- Slow wheel of the motor drive that charges a circuit breaker's closing spring, one turn a charge.
- Datum: the left side plate's inner face, on the wheel's axis.
- Pinion: 18 teeth, module 2, 20°, from 11 to 29 inside the plate, 90 from the axis. It gives 18 N m; the wheel must turn at a quarter of its speed.
- Ball bearing: bore 30, from 4.8 to 17.8 outside. The plate's opening is 48 across.
- A shaft end of 18 turns inside the wheel, on two needle bearings 18 x 24 x 16, and can run ahead of it. The shaft's far end runs in a ball bearing at the right side plate, 209 to 222 from the datum.
- Drive pawl, on the side away from the plate: its pin has an M10 thread 15 long, 57 from the axis. A spring leg 1.6 thick reaches in 4.5, at 12.5 from the pin.
- The case round it leaves 76 of radius.
- Indoors, 10,000 charges; 1,000 a year.

A quarter of the speed means 72 teeth: 144 on the pitch circle and 148 over the tips, 2 clear of the case. The motor's 18 N m becomes 72 N m, or 1,000 N at the teeth. Over 18 of width that is 1,000/(18 × 2 × 0.43) = 65 MPa at their roots, so plain C45 will do.

Wheel and hub are one piece, because the hub has two jobs. Outside, a ground journal of 30 sits in the ball bearing, against a neck of 36 that passes the plate's opening. Inside, a 24 bore holds a needle bearing at each end, about 31 apart at their middles. One ball bearing alone would let the wheel tilt under the load on its teeth; the needles keep it in line with the inner shaft, whose far end has a bearing of its own. The wall under the journal is still 3 thick.

The blank is turned, then hobbed on its bore, so that the teeth run true to the bearings. The 18 width also gives the pawl pin's M10 its full thread. A 2 hole beside it, 5.5 deep, takes the spring's leg.

CAD program (CadQuery, mm):

```python
"""Gear wheel. z = 0 is the toothed rim's face towards the plate, 11 inside the datum; z runs away from the plate."""

from math import acos, atan2, cos, degrees, dist, radians, sin, tan
import cadquery as cq


def polar(centre, radius, angle):
    return centre[0] + radius * cos(radians(angle)), centre[1] + radius * sin(radians(angle))


def heading(a, b):
    return degrees(atan2(b[1] - a[1], b[0] - a[0]))


def knee(a, to_a, b, to_b):
    """Where two links from a and b meet, right of the line from a to b."""
    span = dist(a, b)
    return polar(a, to_a, heading(a, b) - degrees(acos((to_a**2 + span**2 - to_b**2) / (2 * to_a * span))))


O = (0, 0)
PLATE = 4.76
PRESS = 0.04
LEAD_IN = 0.8
MECH_X = 48
JOURNAL = 30
BEARING_W = 13
MECH_IN = 204
MECH_L = MECH_X - MECH_IN / 2
OUT_L = MECH_L - PLATE
TANG = 4.5
TANG_HOLE = 2
TANG_AT = (12.5, 0)
CAM = (150, 385)
MODULE = 2
WHEEL_TEETH = 72
GEAR_X = -43
GEAR_W = 18
BACKLASH = 0.3
PILOT_BEARING = (24, 16)
RATCHET_ROOT = 35
SHORT_PAWL = 45
HANDLE = (192, 306)
LIFTER_D, PAWL_TAIL, TAIL_NOSE, PAWL_LIFT = 39, (26, 210), 3, 9.5  # a fixed round of 39 lifts the drive pawl by its tail once a turn; that sets the pin's place round the axis
LIFTED_TAIL = polar((RATCHET_ROOT, SHORT_PAWL), PAWL_TAIL[0], PAWL_TAIL[1] + PAWL_LIFT - 90)  # from the wheel's axis, with x through the ratchet tooth that the pawl drives
DRIVE_TOOTH = heading(CAM, knee(HANDLE, LIFTER_D / 2 + TAIL_NOSE, CAM, dist(O, LIFTED_TAIL))) - heading(O, LIFTED_TAIL)
DRIVE_PAWL, DRIVE_WAY = polar(polar(CAM, RATCHET_ROOT, DRIVE_TOOTH), SHORT_PAWL, DRIVE_TOOTH + 90), DRIVE_TOOTH - 90 + PAWL_LIFT


def tooth_gaps(teeth):
    """What lies between involute teeth of 20 degrees, thinned by half of the backlash; one tooth points along x."""
    pitch = MODULE * teeth / 2
    base, root, tip = pitch * cos(radians(20)), pitch - 1.25 * MODULE, pitch + MODULE + 0.2
    involute = lambda r: degrees(tan(acos(base / r)) - acos(base / r))
    half = lambda r: 90 / teeth - degrees(BACKLASH / 4 / pitch) + involute(pitch) - involute(max(r, base))
    flank = [max(root - 0.5, base), pitch, tip]
    step = 360 / teeth
    near = [polar(O, r, half(r)) for r in flank]
    far = [polar(O, r, step - half(r)) for r in flank]
    gap = (
        cq.Workplane("XY")
        .moveTo(*near[0])
        .threePointArc(near[1], near[2])
        .threePointArc(polar(O, tip, step / 2), far[2])
        .threePointArc(far[1], far[0])
        .close()
        .extrude(GEAR_W)
        .cut(cq.Workplane("XY").circle(root).extrude(GEAR_W))
        .val()
    )
    return cq.Workplane("XY").polarArray(0, 0, 360, teeth).eachpoint(lambda loc: gap.moved(loc))


PILOT_TIP = OUT_L - BEARING_W


def wheel_blank():
    """Its hub runs in the ball bearing, and carries the inner shaft's end on needles at both ends."""
    tip, end, seat = MODULE * (WHEEL_TEETH + 2), PILOT_TIP - GEAR_X, PILOT_BEARING[0] - PRESS / 2
    shoulder = OUT_L - GEAR_X
    return (
        cq.Workplane("XZ")
        .moveTo(seat / 2 + LEAD_IN, end)
        .lineTo(JOURNAL / 2 - LEAD_IN, end)
        .lineTo(JOURNAL / 2, end + LEAD_IN)
        .lineTo(JOURNAL / 2, shoulder)
        .lineTo(36 / 2, shoulder)
        .lineTo(36 / 2, -2)
        .tangentArcPoint((36 / 2 + 2, 0), relative=False)
        .lineTo(tip / 2, 0)
        .lineTo(tip / 2, GEAR_W)
        .lineTo(seat / 2 + LEAD_IN, GEAR_W)
        .lineTo(seat / 2, GEAR_W - LEAD_IN)
        .lineTo(seat / 2, end + LEAD_IN)
        .close()
        .revolve(360, (0, 0, 0), (0, 1, 0))
    )


pin = (DRIVE_PAWL[0] - CAM[0], DRIVE_PAWL[1] - CAM[1])

result = (
    wheel_blank()
    .cut(tooth_gaps(WHEEL_TEETH))
    .copyWorkplane(cq.Workplane("XY", origin=(0, 0, GEAR_W)))
    .pushPoints([pin])
    .hole(10)
    .pushPoints([polar(pin, TANG_AT[0], DRIVE_WAY)])
    .hole(TANG_HOLE, TANG + 1)
)
```
